The wiring of a robot arm leaves the cast base through a port in its roof and continues in a flexible conduit. The harness is built on the bench and changed as one piece, so its lower plugs must pass the open port. This part then closes the port and holds the conduit's end.

Interfaces, from the port's centre:

- Port 44 mm in diameter; M4 threads in the roof at x ±34, y ±13.
- Conduit fitting: M32 thread reaching 10 mm down, hexagon 41 mm across flats above, locknut 36 mm across flats and 5 mm thick below.
- Cast bosses rise 28 mm in front of the centre.
- The conduit sways with the arm and pulls with up to 50 N.
- The part must be earthed to the base.
- 100 a year.

Closing a round port and holding one threaded fitting takes no more than a flat plate, laser cut from DC01 and powder coated.

The thickness follows from the fitting. Of its 10 mm of thread the locknut needs 5, so the plate may be 5 mm at most. At 3 mm it leaves 2 mm of thread showing.

The plate is 84 x 54 mm. It overlaps the 44 mm port by 5 mm at front and rear, and its front edge at 27 mm stays clear of the bosses. The fitting goes through a 32.4 mm hole in the middle. Its locknut is 41.6 mm over the corners and drops into the port.

Four 4.5 mm holes meet the roof's threads, outside the fitting's hexagon, so the plate comes off with the conduit still on it. Serrated washers under those screws cut through the coating and earth it.

CAD program (CadQuery, mm):

```python
"""Conduit plate."""

import cadquery as cq

CLEARANCE = {3: 3.4, 4: 4.5, 5: 5.5, 6: 6.6, 8: 9}
PANEL_T = 3
FITTING_THREAD = 32
CONDUIT_PLATE, CONDUIT_SCREWS = (84, 54), [(x, y) for x in (-34, 34) for y in (-13, 13)]


def make_conduit_plate():
    return (
        cq.Workplane("XY")
        .box(*CONDUIT_PLATE, PANEL_T, centered=(True, True, False))
        .edges("|Z")
        .fillet(4)
        .cut(cq.Workplane("XY").circle((FITTING_THREAD + 0.4) / 2).extrude(PANEL_T))
        .cut(cq.Workplane("XY").pushPoints(CONDUIT_SCREWS).circle(CLEARANCE[4] / 2).extrude(PANEL_T))
    )


result = make_conduit_plate()
```
